- Takes the belt's drive into the strain wave reducer at a robot arm's shoulder.
- Datum: the reducer's output face, z = 0, with z toward the belt.
- Two ball bearings 10 x 22 x 6 mm, at z −7 to −1 and z 10 to 16. Their inner rings turn with the shaft.
- Wave generator: 10 mm D-bore with its flat 4 mm from the axis. With a 0.5 mm shim it fills z −42.5 to −7.
- Pulley: the same bore; with its shim it fills z 16 to 32.5.
- Both must be held endways without play, and the wave generator may take no belt load.
- Peak torque 3.8 N m; peak belt pull 170 N at z 26.5; up to 6,000 rpm.
- Clean, indoors, inside a closed joint. 60 a year.

Both bearings sit between wave generator and pulley, so the shaft carries the belt pull on them and passes only torque to the reducer.

It is turned from C45 bar. The journals are 10.01 mm, a light press in the bearings, and the rest is 9.98 mm so that the other parts slide on. A 12 mm collar from z −1 to 10 keeps the bearings apart and gives each a shoulder.

A flat 3.98 mm from the axis drives each D-bore. The shaft ends at z −42 and 32, half a millimetre inside the parts it carries. An M4 screw in each end, 10 mm deep, can therefore clamp them against the bearings.

The weakest section is the flatted root beside the pulley's bearing. Taken as a 9 mm round, it sees 3,800 / 143 = 27 MPa in shear and 170 x 10.5 / 72 = 25 MPa in bending. Both are low for C45.

CAD program (CadQuery, mm):

```python
"""Shoulder shaft."""

import cadquery as cq

LEAD_IN = 0.5  # chamfer on seats and spigots
LIGHT_PRESS = 0.01
FLAT = {
    32: dict(d=112, length=43, nose=2, output=74, shaft=10, grip=22, ring=(5, 100, 10), out=(6, 52, 8)),
    25: dict(d=85, length=37, nose=2, output=56, shaft=10, grip=18, ring=(4, 75, 10), out=(5, 42, 8)),
    17: dict(d=62, length=26.5, nose=12, output=38, shaft=6, grip=8, ring=(3, 54, 8), out=(3, 26, 8)),
    14: dict(d=55, length=25, nose=2, output=36, shaft=9, grip=11, ring=(3, 47.5, 6), out=(3, 14, 6)),
}
HUB = {32: dict(d=70, flange=92, rise=12, bolts=(4, 81, 10)), 25: dict(d=56, flange=76, rise=11, bolts=(4, 66, 8))}
FLANGE_THICK = 4
HUB_SPIGOT = 7
PULLEY_HUB = 4
PULLEY_FLANGE = 1


def block(x0, x1, y0, y1, z0, z1):
    return cq.Workplane("XY", origin=(x0, y0, z0)).box(x1 - x0, y1 - y0, z1 - z0, centered=False)


def boss(d, z0, z1):
    return cq.Workplane("XY", origin=(0, 0, z0)).circle(d / 2).extrude(z1 - z0)


def turned(profile):
    """Revolves a closed profile of (diameter, z) points about the Z axis."""
    return cq.Workplane("XZ").polyline([(d / 2, z) for d, z in profile]).close().revolve(360, (0, 0, 0), (0, 1, 0))


PULLEY_LENGTH = PULLEY_HUB + 2 * PULLEY_FLANGE + 10
size = 32

low, top, journal = 1 - FLAT[size]["length"], HUB[size]["rise"] + FLANGE_THICK, 10 + LIGHT_PRESS
end = top + PULLEY_LENGTH
shaft = (
    turned([(0, low), (9, low), (9.98, low + LEAD_IN), (9.98, -HUB_SPIGOT - LEAD_IN), (journal, -HUB_SPIGOT), (journal, 6 - HUB_SPIGOT), (12, 6 - HUB_SPIGOT),
            (12, top - 6), (journal, top - 6), (journal, top), (9.98, top + LEAD_IN), (9.98, end - LEAD_IN), (9, end), (0, end)])
    .cut(block(3.98, 8, -8, 8, low, -HUB_SPIGOT))
    .cut(block(3.98, 8, -8, 8, top, end))
    .cut(boss(4, end - 10, end))
    .cut(boss(4, low, low + 10))
)

result = shaft
```
